- Small connector for a model submarine. Two copies bear the axle of its lifting arm, and two hold the foot of a tower.
- Datum: centre of the bearing axis.
- On that axis: either a 4.75 mm cross axle that turns slowly, or a split pin with a 4.9 mm shank, 6 mm collar and 5.7 mm lips.
- On a second axis, 8 mm away and square to the first: the cross-shaped end of a pin, 4.75 mm over 1.8 mm ribs. It is 7.9 mm long and enters from a plane 4 mm to one side of the datum. It must not turn.
- Two copies stand side by side at 8 mm along the bearing axis.
- Radial load on the bearing: up to 27 N if the other bearings on the axle are slack.
- Runs dry and unlubricated. Four a year.

Both uses ask for the same two holes, so one shape does for all four. The round hole is 4.85 mm: a 4.75 mm axle turns in it and a split pin grips. Counterbores of 6.2 x 0.8 mm take the pin's collar and lips. A cross axle bears only on its 1.8 mm rib tips, so at 27 N the pressure is about 27 / (1.8 x 6.2) = 2.4 MPa, low enough for slow dry running.

The body is 7.8 mm thick along the bearing, which leaves 0.2 mm between two side by side. It is 7.4 mm wide, so it stays inside the 4 mm plane that the pin enters from. Both ends are rounded, and each face has a small recess, 1.5 mm deep, between the holes.

I print it in resin with the round hole upright, so that it comes out round, then ream it. The cross hole grips only the rib tips, by 0.03 mm. Tight flanks would wedge brittle resin open.

The model, in build123d:

```python
"""Cross block."""

import math
from functools import cache
from build123d import *

P = 8  # hole and stud pitch
TIP_GRIP = 0.03  # a printed cross hole grips only the tips of the axle's ribs, and its flanks have the axle's size
PRINTED_FIT = (TIP_GRIP, 0)
BEAM_W = 7.4
BEAM_T = 7.8
HOLE_D = 4.85
RECESS_D, RECESS_DEPTH = 6.2, 0.8  # counterbore for a pin's collar and lips
WEB_W = 5.4
AXLE_D, AXLE_RIB = 4.75, 1.8
SIDES = (-1, 1)  # the two faces that the round hole opens into


def prism(sketch, start, end):
    """A sketch drawn along Z from start to end."""
    with BuildPart() as p:
        extrude(Plane.XY.offset(start) * sketch, amount=abs(end - start), dir=(0, 0, end - start))
    return p.part


def slab(sketch, half):
    return prism(sketch, -half, half)


def turned(*profile, axis=Axis.Z):
    """A body of revolution from (radius, length) points."""
    with BuildPart() as p:
        with BuildSketch(Plane.XZ if axis == Axis.Z else Plane.YX):
            with BuildLine():
                Polyline(*profile, close=True)
            make_face()
        revolve(axis=axis)
    return p.part


def cross(tips=0, flanks=0):
    """Section of the cross axle, or of a hole that is so much tighter."""
    with BuildSketch() as s:
        Rectangle(P, AXLE_RIB - flanks)
        Rectangle(AXLE_RIB - flanks, P)
        Circle((AXLE_D - tips) / 2, mode=Mode.INTERSECT)
    return s.sketch


@cache
def axle_hole(length=P, fit=PRINTED_FIT):
    return slab(cross(*fit), length / 2)


@cache
def pin_hole(thick=BEAM_T, d=HOLE_D, recess=RECESS_D):
    floor, top = thick / 2 - RECESS_DEPTH, thick / 2 + 0.1
    half = [(d / 2, floor), (recess / 2, floor), (recess / 2, top), (0, top)]
    return turned(*[(r, -z) for r, z in half[::-1]], *half)


@cache
def nose():
    """What is cut off the end of a bar to round it about Y."""
    with BuildPart() as p:
        Box(P, BEAM_W + 1, P + 2, align=(Align.MIN, Align.CENTER, Align.CENTER))
        Cylinder(BEAM_T / 2, 2 * P, rotation=(90, 0, 0), mode=Mode.SUBTRACT)
    return p.part


def heading(a, b):
    return math.degrees(math.atan2(b[1] - a[1], b[0] - a[0]))


def bars(legs, width, stubs=()):
    """Plan of a beam: legs have round ends; stubs end square, past their last hole."""
    with BuildSketch() as s:
        for a, b in legs:
            with Locations(Location(((a[0] + b[0]) / 2, (a[1] + b[1]) / 2), heading(a, b))):
                SlotCenterToCenter(math.dist(a, b), width)
        for a, b in stubs:
            with Locations(Location(a, heading(a, b))):
                Rectangle(math.dist(a, b) + P / 2 + 0.2, width, align=(Align.MIN, Align.CENTER))
    return s.sketch


with BuildSketch() as plan:
    Circle(BEAM_W / 2)
    add(bars([], BEAM_W, [((0, 0), (P, 0))]))
with BuildPart() as p:
    add(slab(plan.sketch, BEAM_T / 2))
    add(pin_hole(), mode=Mode.SUBTRACT)
    with Locations((P, 0)):
        add(nose(), mode=Mode.SUBTRACT)
        add(axle_hole(), rotation=(90, 0, 0), mode=Mode.SUBTRACT)
    with Locations(*[(0.625 * P, 0, s * BEAM_T / 2) for s in SIDES]):
        Box(2, WEB_W, 3, mode=Mode.SUBTRACT)

result = p.part
```
